The wheel motor of a serving robot sits in the wheel's hub, on a fixed shaft that must not turn. The shaft lies in a slot in the top of a swinging arm, and this part holds it down.
- Datum: the shaft's axis, which runs across the arm.
- Shaft: 17 mm, with level flats 14 mm apart over the arm's full 30 mm width.
- The arm's top face lies 3.5 mm above the axis. Its slot is 17.2 mm wide.
- The arm has four M6 threads, ±8 mm along the shaft and ±16 mm fore and aft.
- Motor torque to hold: 18 N m peak, in both directions, without play.
- Room: the brake housing starts 1 mm outside the arm's outer face; a damper stands 37 mm behind the axis.
- Spray from wet floors. 3,000 a year.

Play would let the shaft hammer its flats, so the clamp must press on the upper flat and never bottom on the arm. I mill a 2.5 mm seat into it, which leaves a 1 mm gap on each side when it is tight.

The block is sawn from 30 x 15 mm bright bar, 46 mm long, then milled and drilled in one set-up. Four M6 screws at 7 N m give about 5.8 kN each, 23 kN together. On a flat 9.6 mm wide, the edge lifts only at 23 kN x 9.6 / 6 = 37 N m, twice the motor's peak.

The same force bends the clamp. Over the shaft 12.5 mm of steel remains, and the stress is about 200 MPa, against a yield of 235. At 10 N m, usual for an M6, it would reach 290 MPa and bend, so the lower torque belongs on the drawing. Zinc plating keeps off rust.

CAD program (OpenSCAD, mm):

```openscad
// Axle clamp. z = 0 is its underside, 4.5 mm above the shaft's axis; x runs along the shaft.

$fn = 96;

CLEAR = 6.6;  // M6
SHAFT_FLATS = 14;
ARM_W = 30;
ARM_H = 25;
AXLE_UP = 9;
SEAT_W = 17.2;
CLAMP_L = 46;
CLAMP_H = 15;
CLAMP_GAP = 1;
CLAMP_SCREW = [8, 16];
CLAMP_SEAT = AXLE_UP + SHAFT_FLATS / 2 - ARM_H / 2 - CLAMP_GAP;
eps = 0.01;

module quarters(point) {
    for (end = [-1, 1], side = [1, -1])
        translate([side * point[0], end * point[1], 0])
            children();
}

module clamp() {
    difference() {
        translate([-ARM_W / 2, -CLAMP_L / 2, 0])
            cube([ARM_W, CLAMP_L, CLAMP_H]);
        translate([-ARM_W / 2 - eps, -SEAT_W / 2, -eps])
            cube([ARM_W + 2 * eps, SEAT_W, CLAMP_SEAT + eps]);
        quarters(CLAMP_SCREW)
            translate([0, 0, -eps])
                cylinder(d = CLEAR, h = CLAMP_H + 2 * eps);
    }
}

clamp();
```
